The belly of a toy quadcopter must be closed, and its battery housed there. Datum: middle of the rotors, x aft, heights from the floor, in mm.

- The foam belly has a recess from x = -29 to 29 and y = -16.3 to 16.3, with its roof at 23.
- That roof is open from x = -19.6 to 19.6 and y = -13.7 to 13.7, into the room for frame and board. From there a slot about 5 wide runs under each of the frame's four arms to a rotor's duct, at x = -23 and 23 and y = -17 and 17. The arms' undersides are at 26.5, and the slots below them must be shut.
- The cell, 37 x 25 x 7.5 and 13.5 g, lies from x = -18 to 19 on a flat door at 13.5, under a soft pad 1.5 thick.
- Behind the cell lies a loose in-line socket, 3.6 x 8 x 6, with its plug. It comes on leads from the board above and must lift out for charging.
- Two 1.7 x 6 tapping screws with 3.2 heads enter the frame at (-15.8, -9.9) and (15.8, 9.9), whose faces are at 26.5.
- The door hooks in at the rear by a tongue 7 wide and 0.95 thick, its underside at 14.8. In front, at x = -20.8, its captive M1.6 screw needs a metal thread. The screw's last 2.4 of thread must hang free when undone.
- 100,000 a year.

I mould a shallow ABS tray, open downward, 50.5 x 31.6 mm with 0.95 mm walls. Its roof bears on the foam.

Two sleeves rise from the roof to the frame's faces, so the screws clamp plastic on plastic and don't crush foam. Their heads sink into the sleeves above the roof, clear of the pad. Under each head 1.2 mm is left, so 4.8 mm of screw enters the frame. Its point takes 1.35 mm of that, and 3.45 mm of full thread bites, twice the screw's diameter.

Ribs stand 0.3 mm off the cell's sides. The height inside is 8.55 mm, which squeezes the pad by about 0.45 mm and keeps the cell from rattling. A wall and low ribs behind the cell form an open cradle, from which socket and plug lift straight out. The socket is threaded through a 10 x 4.2 mm slot in the roof.

The front boss takes a brass insert set 2.5 mm above the rim, just more than the screw's loose thread needs. The slot for the tongue, in the rear wall, is the only shape that needs a slide in the mould.

CAD program (CadQuery, mm):

```python
"""Lower cover."""

import math
import cadquery as cq

ROTOR_X = 57
DUCT_R = 34
DECK_UNDER = 23
WALL, DRAFT = 0.95, 1
SCREW_HEAD = (3.2, 1.4)
CLEAR = 2
FRAME_UNDER = 26.5
ARM_HALF = (2.3, 1.6)
BOSS_X, BOSS_Y = 15.8, 9.9
BELLY_SCREWS = [(-BOSS_X, -BOSS_Y), (BOSS_X, BOSS_Y)]
BELLY = (-23.5, 27, 15.8, 13.5)  # x0, x1, half width, rim
CEILING, BELLY_GRIP = DECK_UNDER - WALL, 1.2
DOOR_SCREW_X, DOOR_TONGUE = -20.8, (7, 14.8)  # tongue: width, underside
INSERT = (2.6, 3)
INSERT_PRESS = 0.08
INSERT_Z = BELLY[3] + 2.5  # the loosened thread has room between the insert and the door
CELL_RIB_END = 17.9  # the cell's leads pass under these ribs
CELL = (37, 25, 7.5, -18)  # length, width, thickness, front end
BATTERY_PLUG_X, BATTERY_SOCKET, BATTERY_PLUG = 22.4, (3.6, -6, 2, 6), (2.4, -2, 8, 4.8)  # thickness, y0, y1, height; 2 mm pitch
LEAD_SLOT = (0, 10, -14.4, -10.2)  # the battery socket, on its leads from the board, is threaded through it


def prism(x0, x1, y0, y1, z0, z1, draft=0, radius=0):
    """An oblong drawn from height z0 to z1; with draft it narrows on the way."""
    oblong = cq.Sketch().rect(abs(x1 - x0), abs(y1 - y0))
    if radius:
        oblong = oblong.vertices().fillet(radius)
    return (
        cq.Workplane("XY", origin=((x0 + x1) / 2, (y0 + y1) / 2, z0))
        .placeSketch(oblong)
        .extrude(z1 - z0, taper=draft)
    )


def turned(profile, x=0, y=0):
    """A round solid about an upright axis, from (radius, z) points."""
    return (
        cq.Workplane("XZ")
        .polyline([(0, profile[0][1]), *profile, (0, profile[-1][1])])
        .close()
        .revolve(360, (0, 0, 0), (0, 1, 0))
        .translate((x, y, 0))
    )


def post(radius, z0, z1, draft=0, x=0, y=0):
    return turned([(radius, z0), (radius - abs(z1 - z0) * math.tan(math.radians(draft)), z1)], x, y)


def belly(top, inset=0):
    x0, x1, half, rim = BELLY
    return prism(x0 + inset, x1 - inset, inset - half, half - inset, rim, top, DRAFT, 2.5 - inset)


def tongue_slot():
    width, under = DOOR_TONGUE
    return prism(BELLY[1] - WALL - 0.2, BELLY[1] + 1, -width / 2 - 0.2, width / 2 + 0.2, under - 0.05, under + WALL + 0.15)


def head_recess(x, y):
    return post(SCREW_HEAD[0] / 2 + 0.3, CEILING, FRAME_UNDER - BELLY_GRIP, DRAFT, x, y)


def make_lower_cover():
    x0, x1, half, rim = BELLY
    length, width, _, front = CELL
    tab, side, seat = ARM_HALF[0], BATTERY_SOCKET[0] / 2, (INSERT[0] - INSERT_PRESS) / 2
    cover = belly(DECK_UNDER).cut(belly(CEILING, WALL))
    # ribs that bed the cell
    for way in (-1, 1):
        for x in (front + 4, front + length - 6):
            cover = cover.union(prism(x - 0.5, x + 0.5, way * (width / 2 + 0.3), way * (half - 0.5), CEILING, CELL_RIB_END, 0.6))
        cover = cover.union(prism(x0 + 0.5, front - 0.4, way * 8, way * 9.1, CEILING, rim + 2, 0.6))
    # an open cradle, which the battery socket and its plug lift out of; its wall keeps them off the cell
    y0, y1 = BATTERY_SOCKET[1] - 0.15, BATTERY_PLUG[2] + 0.15
    cover = cover.union(prism(front + length + 0.3, BATTERY_PLUG_X - side - 0.1, y0 - 1, y1 + 1, CEILING, CEILING - BATTERY_SOCKET[3], 0.6))
    for y in (y0 - 0.5, y1 + 0.5):
        cover = cover.union(prism(front + length + 1, x1 - 0.5, y - 0.5, y + 0.5, CEILING, CEILING - 1.3))
    for y in (BATTERY_SOCKET[1] + 2, BATTERY_SOCKET[2] - 1):
        cover = cover.union(prism(BATTERY_PLUG_X + side + 0.1, x1 - 0.5, y - 0.5, y + 0.5, CEILING, CEILING - 2.8))
    cover = cover.union(post(INSERT[0] - 0.05, CEILING, rim, 0.6, DOOR_SCREW_X))
    cover = cover.cut(
        turned(
            [
                (seat + 0.2, rim),
                (seat + 0.15, INSERT_Z),
                (seat, INSERT_Z + 0.3),
                (seat, INSERT_Z + INSERT[1]),
                (seat - 0.15, INSERT_Z + INSERT[1]),
                (seat - 0.2, CEILING),
            ],
            DOOR_SCREW_X,
        )
    )
    for x, y in BELLY_SCREWS:
        cover = (
            cover.union(post(SCREW_HEAD[0] / 2 + 0.3 + WALL, DECK_UNDER, FRAME_UNDER, DRAFT, x, y))
            .cut(head_recess(x, y))
            .cut(post(CLEAR / 2, CEILING, FRAME_UNDER, 0, x, y))
        )
    # tabs that shut the foam's slots under the arms
    for way in (-1, 1):
        cover = cover.union(
            prism(way * (ROTOR_X - DUCT_R - 1.2), way * (ROTOR_X - DUCT_R - 0.1), -tab, tab, DECK_UNDER, FRAME_UNDER, DRAFT)
        ).union(prism(-tab, tab, way * (half - 1.3), way * (half - 0.2), DECK_UNDER, FRAME_UNDER, DRAFT))
    return cover.cut(prism(*LEAD_SLOT, CEILING, DECK_UNDER, radius=1.5)).cut(tongue_slot())


result = make_lower_cover()
```
